- A basket hangs under an arm without plug or latch. This lid is the basket's half of that joint and closes an electronics room below.
- Datum: the flat face where lid and arm meet; z up, on the basket's axis.
- Arm: a socket 8.8 mm deep, a triangle with flats 13.1 mm from the axis towards 30°, 150° and 270°, its corners rounded to 9.1 mm. A coil lies 1.2 mm above its roof.
- The arm's three magnets show 5 mm pole faces, flush, on a 19 mm radius at 30°, 150° and 270°.
- To fit here: three matching magnets, 8 mm across and 6 high with a face step 5 × 2 mm, and a flat coil 22 × 1.5 mm, as near the arm's coil as possible.
- Below: a cup 53 mm across, its rim at z = −10, with a 49 mm spigot 1.5 mm high and three M3 threads on a 21.5 mm radius at 90°, 210° and 330°. The seal, a flat ring 49 mm outside and 36 mm inside, needs 0.8 mm.
- Pull-off 33 N, side knocks, acid, rinsing. 160 a year.

Magnets hold well in a straight pull but slide easily, so the shape must take the side knocks. A three-lobed nose, 8.6 mm high, fills the socket with 0.1 mm play at each flat. It enters only where magnets face magnets, and a 1 mm chamfer leads it in.

The coil goes up inside the nose, under a 1.2 mm skin. With the arm's own skin and 0.2 mm of air, the coils are 2.6 mm apart. That needs a non-metal, and acid suggests PVC.

Each magnet enters from below. Its 5 mm face passes through the lid and lies flush, while its shoulder pulls against a 2 mm ledge, so the hold does not rest on glue alone. The seal does: each hole leads into the room below, so the magnet is bedded in epoxy all round its step.

Underneath, a 49.1 mm recess, 2.3 mm deep, fits over the spigot and leaves the seal its 0.8 mm. Three countersunk M3 holes sit beyond the lobes. The lid is turned from both sides; lobes and pockets are then milled, clocked to each other.

The model, in FreeCAD:

```python
"""Coupling lid; origin on its underside, 10 below the face that meets the arm."""

import math
import FreeCAD as App
import Part
from FreeCAD import Vector

LEAD_IN, EDGE = 0.5, 0.3  # chamfers
PLAY = 0.1  # of seats and pilots
CLEAR = {2.5: 2.9, 3: 3.4, 4: 4.5, 5: 5.5, 6: 6.6}  # clearance holes
SINK = 2.24  # head of an ISO 10642 screw, in diameters
ARM_W = 53
LID_H = 10
CUP_SPIGOT = 49
CUP_SPIGOT_H = 1.5
CUP_SCREW_R = 21.5
CUP_ANGLES = (90, 210, 330)
GASKET_GAP = 0.8
NOSE_FLAT, NOSE_R, NOSE_H, NOSE_CHAMFER = 13, 9, 8.6, 1  # three lobes: enters only where the magnets face, and bears a side touch
MAGNET_D = 8
MAGNET_R = 19
MAGNET_ANGLES = (30, 150, 270)
MAGNET_FACE_D, MAGNET_STEP = 5, 2  # stepped: set in from behind, their faces lie flush and their shoulders pull against a ledge
POT_D = 22
POT_SKIN = 1.2
UP = Vector(0, 0, 1)
DOWN = Vector(0, 0, -1)


def around(r, angles, x=0, y=0):
    return [(x + r * math.cos(math.radians(a)), y + r * math.sin(math.radians(a))) for a in angles]


def bored(d, depth, at, way=UP, lead=LEAD_IN):
    """A flat-bottomed bore with a lead-in, to be cut from its mouth."""
    bore = Part.makeCylinder(d / 2, depth, at, way)
    if lead:
        bore = bore.fuse(Part.makeCone(d / 2 + lead, d / 2, lead, at, way))
    return bore


def countersunk(d, depth, at):
    return bored(CLEAR[d], depth, at, DOWN, (SINK * d - CLEAR[d]) / 2)


CUP_SCREWS = around(CUP_SCREW_R, CUP_ANGLES)
MAGNETS = around(MAGNET_R, MAGNET_ANGLES)


def nose_sketch(z):
    """A rounded triangle, with a flat toward each magnet."""
    lobes = []
    for a in (90, 210, 330):
        x, y = around(2 * (NOSE_FLAT - NOSE_R), [a])[0]
        lobes.append([Vector(px, py, z) for px, py in around(NOSE_R, (a - 60, a, a + 60), x, y)])
    edges = []
    for i, lobe in enumerate(lobes):
        edges.append(Part.Arc(*lobe).toShape())
        edges.append(Part.LineSegment(lobe[2], lobes[(i + 1) % 3][0]).toShape())
    return Part.Face(Part.Wire(edges))


def chamfer_top(shape, z, size):
    return shape.makeChamfer(size, [e for e in shape.Edges if abs(e.CenterOfMass.z - z) < 1e-4])


LID_RECESS = CUP_SPIGOT_H + GASKET_GAP
LID_POT_DEEP = LID_H + NOSE_H - POT_SKIN
LID_MAGNET_DEEP = LID_H - LID_RECESS - MAGNET_STEP

lid = chamfer_top(Part.makeCylinder(ARM_W / 2, LID_H), LID_H, LEAD_IN)
nose = nose_sketch(LID_H).extrude(Vector(0, 0, NOSE_H))
nose = chamfer_top(nose, LID_H + NOSE_H, NOSE_CHAMFER)
lid = lid.fuse(nose).removeSplitter()

lid = lid.cut(bored(CUP_SPIGOT + PLAY, LID_RECESS, Vector(0, 0, 0), lead=EDGE))
lid = lid.cut(bored(POT_D + PLAY, LID_POT_DEEP - LID_RECESS, Vector(0, 0, LID_RECESS)))
for x, y in MAGNETS:  # they open inside the gasket's outer land
    at = Vector(x, y, LID_RECESS)
    lid = lid.cut(bored(MAGNET_D + PLAY, LID_MAGNET_DEEP, at, lead=EDGE))
    lid = lid.cut(bored(MAGNET_FACE_D + PLAY, LID_H - LID_RECESS, at, lead=0))
for x, y in CUP_SCREWS:
    lid = lid.cut(countersunk(3, LID_H, Vector(x, y, LID_H)))

result = lid.removeSplitter()
Part.show(result)
```
